The upright back of a pallet truck's fork carriage ties two forks together, each 185 mm wide and centred 250 mm from the middle. Measure up from its lower edge, level with the fork tops, and back from its front face. Two ribs, 10 x 67 mm, are welded upright behind it over its full height, and a cap closes it 699 mm up. The lift cylinder's 25 mm pin lies 60 mm back and 535 up; its seats near the middle are reamed from the side after welding. Two 22 mm link pins, 35 back and 585 up, are also reamed and pushed in from the sides. At 3,000 kg, ram and links bend the carriage with 8.4 kN m at 198 mm up. Below that it is stiffened by an 8 mm pallet stop, welded across the front face from 77 mm up, and by the fork webs, welded to the rear edges up to 85 mm. An M18 x 1 pallet sensor looks forward through the middle, 25 mm up. Behind the front face 100 mm are free. 120 a year.

The bending decides the section. An 8 mm flat sheet with the two ribs would reach about 260 MPa, past the yield of S235. Folding both sides back into 75 mm flanges brings ribs and sheet together to 8,400,000 / 55,000 = 153 MPa. That makes it a channel 685 mm wide, the width over both forks, so each fork's outer web meets a flange.

It is laser cut and bent twice on the press brake, with a 10 mm inside radius. The link pins' holes in the flanges begin only 4.5 mm behind the bends, which would pull them out of round, so these two are drilled after bending. No press tool is needed.

The flanges would block the reamers. A 25 mm hole in each lets the link pins and their reamer through. For the cylinder's pin, each flange has a notch 30 mm high, open at its rear edge, where little bending is left. The sensor screws straight into the sheet, where 8 mm gives eight threads.

The part in FreeCAD (millimetres):

```python
"""Carriage plate. Its lower edge is at z = 85 and its front face at x = 790; up is +z, and back is -x."""

import math
import FreeCAD as App
import Part
from FreeCAD import Vector

FORK_Y = 250
FORK_W = 185
FORK_TOP = 85
HEEL = 790
DECK_T = 6
CARRIAGE_X, CARRIAGE_TOP, CARRIAGE_T = 715, 790, 8
CARRIAGE_HALF = FORK_Y + FORK_W / 2
PALLET_SENSOR_Z = 110  # faces the deck of an EN 13698 pallet, on the floor and carried
CRANK_AT, LIFT_AT = (490, 140), (650, 100)  # crank pivots in the drive frame and in the fork heel
LINK_PIN_D = 22
LINK_AT = (595, 710)
REACH = (LIFT_AT[0] - CRANK_AT[0], LIFT_AT[1] - CRANK_AT[1])
LINK_END = (LINK_AT[0] + REACH[0], LINK_AT[1] + REACH[1])
RAM_HEAD = (730, 620)
RAM_WAY = [(CARRIAGE_X - 20, RAM_HEAD[1] - 15), (RAM_HEAD[0] + 15, RAM_HEAD[1] - 15, 14), (RAM_HEAD[0] + 15, RAM_HEAD[1] + 15, 14), (CARRIAGE_X - 20, RAM_HEAD[1] + 15)]  # a notch for the reamer
XZ = App.Placement(Vector(0, 0, 0), App.Rotation(Vector(1, 0, 0), 90))


def outline(points):
    """A polygon of (x, y) or (x, y, radius) corners."""
    corners = []
    for a, b, c in zip([points[-1], *points], points, [*points[1:], points[0]]):
        p = Vector(b[0], b[1], 0)
        if len(b) > 2:
            radius = b[2]
            u = (Vector(a[0], a[1], 0) - p).normalize()
            v = (Vector(c[0], c[1], 0) - p).normalize()
            half = u.getAngle(v) / 2
            reach = radius / math.tan(half)
            middle = p + (u + v).normalize() * (radius / math.sin(half) - radius)
            corners.append((p + u * reach, middle, p + v * reach))
        else:
            corners.append((p,))
    edges = []
    for corner, following in zip(corners, [*corners[1:], corners[0]]):
        if len(corner) > 1:
            edges.append(Part.Arc(*corner).toShape())
        edges.append(Part.LineSegment(corner[-1], following[0]).toShape())
    return Part.Face(Part.Wire(edges))


def slab(points, z0, z1):
    return outline(points).translated(Vector(0, 0, z0)).extrude(Vector(0, 0, z1 - z0))


# The section of a bent sheet, with an inner bend radius of 10
inner_x, inner_y = HEEL - CARRIAGE_T, CARRIAGE_HALF - CARRIAGE_T
section = [
    (CARRIAGE_X, -CARRIAGE_HALF),
    (HEEL, -CARRIAGE_HALF, 10 + CARRIAGE_T),
    (HEEL, CARRIAGE_HALF, 10 + CARRIAGE_T),
    (CARRIAGE_X, CARRIAGE_HALF),
    (CARRIAGE_X, inner_y),
    (inner_x, inner_y, 10),
    (inner_x, -inner_y, 10),
    (CARRIAGE_X, -inner_y),
]
part = slab(section, FORK_TOP, CARRIAGE_TOP - DECK_T)

part = part.cut(Part.makeCylinder(18 / 2, 20, Vector(HEEL - 20, 0, PALLET_SENSOR_Z), Vector(1, 0, 0)))
# lets the reamer and the link's pin through the flanges
part = part.cut(Part.makeCylinder((LINK_PIN_D + 3) / 2, 800, Vector(LINK_END[0], -400, LINK_END[1]), Vector(0, 1, 0)))
part = part.cut(slab(RAM_WAY, -400, 400).transformed(XZ.toMatrix()))

result = part
Part.show(result)
```
